It hangs a tool under a robot's head and turns it. Heights are from the underside of the lower bearing.

- Two 6001 bearings, bore 12: inner rings at 0 to 8 and 32.9 to 40.9, with a spacer between. Above them a spacer to 47, a pulley to 64, a 1 mm flag keyed to the shaft and an M12 x 1 nut 6 high, which clamps the stack.
- Pulley's set screw at height 60, direction 0 degrees.
- Tool clamp: bore 10, 28 deep, top at -154. Its set screw sits 22.5 lower, at 180 degrees.
- A 4 mm pin crosses the shaft at -8, at 90 degrees, and hits a fixed stop.
- Loads: 30 N down, 20 N sideways 100 below the clamp's top, 1.2 N m.
- Shop air and flux fumes. 300 a year.

Side load matters most, because the tool hangs far below the bearings. At the 12 mm journal it gives 20 × 254 = 5.1 N m, or 30 MPa. Strength is ample, so the long free part is 15 mm for stiffness, and its upper shoulder carries the clamped bearing stack.

The shaft is turned from 42CrMo4, which resists bruising at the pin hole when the stop is hit. It is chromed against flux, with the fits masked.

Each seat has its own fit. The lower bearing is a light press at 12.01 mm, the upper ring slides on at 12.00 so that the nut can draw it down onto the spacer, which is faced to take up the bearings' end play, and the pulley seat is 11.98.

A flat 5 mm from the axis runs from 56 to the top, under the pulley's set screw and through the keyed flag. A second, 0.5 mm deep on the 10 mm end, clocks the tool. The pin hole is reamed to 3.99 mm, so the pin stays by its press fit.

The model, in CadQuery:

```python
"""R shaft, which turns the tool. z = 0 is 19 above the underside of the lower bearing."""

import cadquery as cq

TIGHT = {4: 3.99, 5: 4.99}

R_STOP_D = 4
R_STOP_Z = -27
HOUSING_H = 44
R_BEARING = (12, 28, 8)
R_LIP = 3
R_SHAFT_D, R_SHAFT_END, R_SHOULDER, R_END_FLAT = 15, (10, 28), -173, 4.5
R_SHAFT_TOP = 54
R_FLAT = (5, 37)
COLLAR_H = 17

R_SEAT = R_LIP - HOUSING_H / 2
R_SHAFT_FOOT = R_SHOULDER - R_SHAFT_END[1]
R_FITS = (R_SHAFT_END[0] / 2 - 0.01, R_BEARING[0] / 2 + 0.005, R_BEARING[0] / 2 - 0.01)  # radii in the clamp, the lower bearing and the pulley; the upper ring slides on
R_SHAFT_PROFILE = [(0, R_SHAFT_FOOT), (R_FITS[0] - 0.5, R_SHAFT_FOOT), (R_FITS[0], R_SHAFT_FOOT + 0.5), (R_FITS[0], R_SHOULDER), (R_SHAFT_D / 2, R_SHOULDER), (R_SHAFT_D / 2, R_SEAT),
                   (R_FITS[1], R_SEAT), (R_FITS[1], R_SEAT + R_BEARING[2]), (R_BEARING[0] / 2, R_SEAT + R_BEARING[2] + 1), (R_BEARING[0] / 2, HOUSING_H / 2),
                   (R_FITS[2], HOUSING_H / 2 + 1), (R_FITS[2], R_SHAFT_TOP - 0.8), (R_FITS[2] - 0.8, R_SHAFT_TOP), (0, R_SHAFT_TOP)]

shaft = cq.Workplane("XZ").polyline(R_SHAFT_PROFILE).close().revolve(360, (0, 0, 0), (0, 1, 0))

# for the pulley's set screw and the flag
pulley_flat = cq.Workplane("XY", origin=(R_FLAT[0], 0, R_FLAT[1])).box(
    R_SHAFT_D - R_FLAT[0], 2 * R_SHAFT_D, R_SHAFT_TOP - R_FLAT[1], centered=(False, True, False)
)
# it clocks the tool
end_flat = cq.Workplane("XY", origin=(-R_SHAFT_D, 0, R_SHAFT_FOOT)).box(
    R_SHAFT_D - R_END_FLAT, 2 * R_SHAFT_D, R_SHOULDER - COLLAR_H - R_SHAFT_FOOT, centered=(False, True, False)
)
stop_hole = cq.Workplane("XZ", origin=(0, 0, R_STOP_Z)).circle(TIGHT[R_STOP_D] / 2).extrude(R_SHAFT_D, both=True)

result = shaft.cut(pulley_flat).cut(end_flat).cut(stop_hole)
```
